Two parallel cable ducts lie on the floor of a robot cell, each 80 wide and 45 high, with 1380 clear between their facing sides. We need a closed duct that bridges the gap at right angles, so that leads can be added later. Fitters will open the duct walls on site when they lay them.

It's held by two M10 anchor studs in the floor, on its centreline, 500 either side of its middle. They stand 25 out of the floor, each with a washer 20 across and a nut 16 across flats, which must be reachable with a socket. People step on it, so allow 1 kN under one foot. It shouldn't stand higher than its neighbours, or it becomes a trip edge. Twelve a year.

The neighbours give the height, and matching their 80 x 45 section keeps the top level where the ducts meet. I use rectangular 6063-T6 tube with a 3 mm wall, 1,378 long. The full 1,380 would leave no play for the saw or for where the ducts end up. This way it drops in with 1 mm at each end, which a bead of sealant closes. Anodised aluminium can be mopped round without rusting.

A foot on the top puts about 60 MPa into the wall: 1 kN spread over 74 mm of span and 100 mm of length. Across an access hole and the seat of its plug it's nearer 90 MPa, still well within the alloy.

The fixings stay inside, so nothing sticks up. Each place has an 11 mm hole in the floor of the duct for the stud, and a 25 mm hole above it in the top. The 20 mm washer, the nut and a slim socket all go through that. Both rows are drilled in a jig.

Left open, the two 25 mm holes would let mop water and dirt fall in on the leads. So each gets a blind plug of soft plastic, pushed in once the nut is tight. On the plain top its head would stand up and make a trip edge, so it sinks into a seat 32 across and 1.5 deep. That leaves 1.5 mm of wall for the plug to grip. Order one for a 25 mm hole in a 1.5 mm wall, with a flat head no more than 31 across and 1.5 thick.

The model, in build123d:

```python
"""Cross duct. It lies along y with the origin in the middle of the tube, so the floor is at z = -22.5."""

from build123d import *

DOWN = (Align.CENTER, Align.CENTER, Align.MAX)
X, Y, Z = Vector(1, 0, 0), Vector(0, 1, 0), Vector(0, 0, 1)


def facing(normal, x=0, y=0, z=0):
    """The plane of a face that looks along the normal."""
    return Plane((x, y, z), x_dir=-Z if normal.X else X, z_dir=normal)


CLEAR = {3: 3.4, 4: 4.5, 5: 5.5, 6: 6.6, 8: 9, 10: 11, 12: 13.5, 16: 17.5, 20: 24}
EDGE_BREAK = 0.3
COLUMN_OUTLET_D = 25
FLOOR_DUCT = (80, 45, 3)
FLOOR_DUCTS = [(700, -400), (320, 280), (400, 1740)]
CROSS_DUCT_HOLES = [(0, -500), (0, 500)]
PLUG_SEAT = (32, 1.5)  # across, deep: sinks the head of the blind plug in each access hole
CROSS_DUCT_ENDS = (FLOOR_DUCTS[1][1] + FLOOR_DUCT[0] / 2, FLOOR_DUCTS[2][1] - FLOOR_DUCT[0] / 2)
END_PLAY = 1  # between each end and the duct beside it, closed with sealant


def holes(plane, points, d, depth):
    with Locations(plane), Locations(*points):
        Cylinder(d / 2, depth, align=DOWN, mode=Mode.SUBTRACT)


def span(ends):
    return ends[1] - ends[0]


def top(height):
    return Plane.XY.offset(height)


def hollow(section, length, plane=Plane.XY):
    """A length of rectangular tube along the plane's normal, with the edges of its ends broken."""
    w, h, wall = section
    with BuildPart() as part:
        with BuildSketch(plane):
            RectangleRounded(w, h, 2 * wall)
            RectangleRounded(w - 2 * wall, h - 2 * wall, wall, mode=Mode.SUBTRACT)
        extrude(amount=length)
        chamfer(part.faces().filter_by(plane).edges(), EDGE_BREAK)
    return part.part


length = span(CROSS_DUCT_ENDS) - 2 * END_PLAY
with BuildPart() as part:
    add(hollow(FLOOR_DUCT, length, facing(Y, y=-length / 2)))
    holes(top(FLOOR_DUCT[1] / 2), CROSS_DUCT_HOLES, COLUMN_OUTLET_D, FLOOR_DUCT[2])
    holes(top(FLOOR_DUCT[1] / 2), CROSS_DUCT_HOLES, *PLUG_SEAT)
    holes(top(0), CROSS_DUCT_HOLES, CLEAR[10], FLOOR_DUCT[1])

result = part.part
```
